Design the piece that carries the elbow housing of a robot arm on the output of its joint drive. Peak torque is 82 N m, both ways.

z = 0 is the drive's output face, positive toward the elbow; angles count from its dowel. The output is a 56 mm spigot with six M5 threads on a 45 mm circle, the first at 30°, and a 6 mm dowel on the same circle. Round it stands the fixed gear case, 72 mm in diameter, up to z = -3. Fixed screw heads on an 80 mm circle end at z = -18. The housing has an 84 mm H7 bore that starts at z = -17.3; we cut its depth to suit you. Eight M4 screws come radially through it at z = -12.2, every 45° from 0°.

A circuit board stands on three M2.5 pillars on a 46 mm circle, at 60°, 180° and 300°. Wires pass along the axis. 300 a year.

The housing's screws lie behind the output face, so the hub is a cup that reaches back over the gear case. It is turned from 7075 bar, because its M4 threads are only as long as the rim is thick.

That rim is 84 mm outside and 73 mm inside: 0.5 mm clear of the fixed case, and 5.5 mm of thread. It ends 1.2 mm above the fixed screw heads. Each radial screw carries 82 / (0.042 × 8) = 244 N in shear.

The web on the output is 7 mm thick. Six M5 screws share 82 / (0.0225 × 6) = 607 N each, helped by the dowel. A recess 2 mm deep centres the web on the 56 mm spigot, and stays 1 mm off the case's end. The middle is open at 24 mm for the wires, and three M2.5 threads in the web take the board's pillars.

The model, in CadQuery:

```python
"""Elbow hub. The drive's output face lies at z = 29 here, with +z toward the elbow and the dowel at +x."""

import cadquery as cq

J3_SEAT = 56
SLIP = 0.04  # play of a spigot, taken off the shaft
PIN_PLAY = 0.02
LEAD_IN = 0.5
SLEEVE_X = 45
ELBOW_HUB_D = 84
PILLAR_PCD = 46

# the size 20 drive
CASE, FACE, DISC = 72, 29, 56
OUT_PCD, OUT_SCREWS, OUT_PIN_D = 45, 6, 6
OUT_CLEARANCE = 5.5  # M5

CABLE_BORE = 24  # through the links at J1 to J3

SLEEVE_FRONT = J3_SEAT - SLEEVE_X
NOSE_END, HUB_END, NOSE_SCREW_Z, NOSE_ANGLES = SLEEVE_FRONT + 0.7, FACE + 7, 16.8, range(0, 360, 45)

# (radius, z) of the turned outline, with its chamfers
outer_r, inner_r = (ELBOW_HUB_D - SLIP) / 2, (CASE + 1) / 2
bore_r, disc_r = CABLE_BORE / 2, DISC / 2
nose_z, step_z = NOSE_END + 0.5, FACE - 2
ELBOW_HUB_PROFILE = [
    (inner_r, nose_z + 0.3), (inner_r + 0.3, nose_z),
    (outer_r - 0.3, nose_z), (outer_r, nose_z + 0.3),
    (outer_r, HUB_END - 0.8), (outer_r - 0.8, HUB_END),
    (bore_r + 1, HUB_END), (bore_r, HUB_END - 1),
    (bore_r, FACE), (disc_r, FACE),
    (disc_r, step_z + LEAD_IN), (disc_r + LEAD_IN, step_z),
    (inner_r, step_z),
]

hub = cq.Workplane("XZ").polyline(ELBOW_HUB_PROFILE).close().revolve(360, (0, 0), (0, 1))

# output screws, dowel and pillar threads
top = cq.Workplane("XY", origin=(0, 0, HUB_END))
hub = (
    hub.copyWorkplane(top)
    .polarArray(OUT_PCD / 2, 180 / OUT_SCREWS, 360, OUT_SCREWS)
    .hole(OUT_CLEARANCE)
    .copyWorkplane(top)
    .pushPoints([(OUT_PCD / 2, 0)])
    .hole(OUT_PIN_D + PIN_PLAY)
    .copyWorkplane(top)
    .polarArray(PILLAR_PCD / 2, 60, 360, 3)
    .hole(2.5)
)

# radial threads in the nose
nose_hole = (
    cq.Workplane("YZ", origin=(ELBOW_HUB_D / 2 - 7, 0, NOSE_SCREW_Z))
    .circle(4 / 2)
    .extrude(7.5)
)
for angle in NOSE_ANGLES:
    hub = hub.cut(nose_hole.rotate((0, 0, 0), (0, 0, 1), angle))

result = hub
```
